The ram of a 200 kN press slides up and down between two guides; this is the adjustable one, on the operator's right. Datum: the ram's axis and the head's lower edge; mm.
- Ram flank: starts 22 behind and 96 beside the axis, and spreads outward at 30 degrees toward the rear.
- A bronze strip 8 thick lies on this part, along the flank, with four M5 screws at heights 15, 90, 170 and 245, 28 along the flank from its start. The strip's oil hole is 40 along, at height 190.
- The frame's way is 70 behind the axis and 260 high, with M10 threads 140 beside the axis at heights 31, 129 and 227.
- A frame bar faces the outer side at 166.9. Three M10 set screws come through it at heights 35, 135 and 235, 42 behind the axis.
- Running play: 0.04, reset as the bronze wears.
- Side thrust: about 6 kN from the tilted rod.
- Oil: M8 x 1 elbow in front, feeding the strip.
- 60 a year.

The thrust is small; what matters is a straight face that can be moved by hundredths. I mill a solid bar of C45, 46 mm deep and 260 mm high, with the inner side sloped at 30 degrees and set back 8 mm for the strip.

The outer side is at 162 mm, which leaves 4.9 mm to the frame's bar. The set screws push there, close to the middle of the gib's depth. The three bolt holes are 11.5 mm for M10, so the gib can shift by 0.75 mm either way before the bolts clamp it to the way. That covers far more than the play to be set.

The strip's M5 threads are square to the sloped face, 13 mm deep, so the screws pull it flat. The oil port in front continues as a 4 mm drilling that comes out on the slope, behind the strip.

The part in OpenSCAD (millimetres):

```openscad
// Right gib.

$fn = 96;

WAY_X = 70;
WAY_H = 260;
DOVETAIL_X = 22;
DOVETAIL_Y = 96;
DOVETAIL = 30;
GIB_X = 24;
GIB_Y = 162;
STRIP_T = 8;
GIB_BOLT_Y = 140;
GIB_BOLT_ZS = [31, 129, 227];
GIB_OIL = [123, 190];
STRIP_SCREW_ZS = [15, 90, 170, 245];
STRIP_SCREW_AT = 28;
eps = 0.01;

// A point so far along the left dovetail face, and so far off it.
function on_dovetail(along, off = 0) = [
    DOVETAIL_X + along * cos(DOVETAIL) - off * sin(DOVETAIL),
    DOVETAIL_Y + along * sin(DOVETAIL) + off * cos(DOVETAIL)
];

function dovetail_at(x, off = 0) =
    on_dovetail((x - DOVETAIL_X + off * sin(DOVETAIL)) / cos(DOVETAIL), off);

// Horizontal holes, heading at an angle from +x.
module drill(starts, heading, d, depth) {
    for (start = starts)
        translate(start)
            rotate([0, 90, heading])
                translate([0, 0, -eps])
                    cylinder(d = d, h = depth + eps);
}

module left_gib() {
    difference() {
        linear_extrude(WAY_H)
            polygon([
                dovetail_at(GIB_X, STRIP_T),
                dovetail_at(WAY_X, STRIP_T),
                [WAY_X, GIB_Y],
                [GIB_X, GIB_Y]
            ]);
        drill([for (z = GIB_BOLT_ZS) [GIB_X, GIB_BOLT_Y, z]], 0, 11.5, WAY_X);
        drill([[GIB_X, GIB_OIL[0], GIB_OIL[1]]], 0, 4, WAY_X);
        drill([[GIB_X, GIB_OIL[0], GIB_OIL[1]]], 0, 8, 10);  // M8 x 1 oil port
        drill([for (z = STRIP_SCREW_ZS) concat(on_dovetail(STRIP_SCREW_AT, STRIP_T), [z])],
              DOVETAIL + 90, 5, 13);
    }
}

mirror([0, 1, 0]) left_gib();
```
